A battery-powered robot is recharged by hand through a standard DC inlet in its front, and we need the piece that holds this inlet under the robot's steel deck. Take the inlet's axis as datum: it is level, and the deck's flat underside lies 54 mm above it. The inlet has a square flange with four 5.5 mm holes on a 60 × 60 mm pattern, and a round body of 56 mm that reaches back behind the flange. Plugging in and pulling out load it with up to 140 N along the axis. It sits low down behind a skirt, where dust and drips reach it. We build 50 robots a year.

The inlet needs one upright face hanging from the deck, so a flat plate does the job. It is 5 mm mild steel, laser cut, welded to the deck by its top edge and powder coated with the frame.

The plate is 90 mm wide and 98 high, reaching from the deck to 44 mm below the axis. That leaves at least 11 mm of metal outside each thread. A 58 mm hole passes the inlet's body with 1 mm all round. The four M5 threads are tapped straight into the plate, so nobody has to hold nuts behind it.

Bending is worst at the weld: 140 N × 54 mm = 7.6 N m on a section of 90 × 5 mm gives about 20 MPa. No rib or folded edge is needed.

The part in FreeCAD (millimetres):

```python
"""Inlet bracket. Hangs from the deck; x is up."""

import FreeCAD as App
import Part
from FreeCAD import Vector

INLET_Z = 246
INLET_HOLES = 60
INLET_BRACKET_T = 5
FRAME_TOP = 300


def grid_of(length, width, x=0, y=0):
    return [(x + a * length / 2, y + b * width / 2) for a in (-1, 1) for b in (-1, 1)]


def hole(at, way, d, depth):
    """A hole that enters at a point and runs along way. A tapped one is drawn at the thread's size."""
    return Part.makeCylinder(d / 2, depth + 3, at - way * 3, way)


def holes_down(spots, z, d, depth):
    return [hole(Vector(x, y, z), Vector(0, 0, -1), d, depth) for x, y in spots]


INLET_BRACKET_HOLES = holes_down(grid_of(INLET_HOLES, INLET_HOLES), 0, 5, INLET_BRACKET_T + 3)

bracket = Part.makeBox(98, 90, INLET_BRACKET_T, Vector(FRAME_TOP - INLET_Z - 98, -45, -INLET_BRACKET_T))
bracket = bracket.cut(Part.makeCylinder(29, INLET_BRACKET_T + 2, Vector(0, 0, -INLET_BRACKET_T - 1)))
bracket = bracket.cut(INLET_BRACKET_HOLES)

result = bracket
Part.show(result)
```
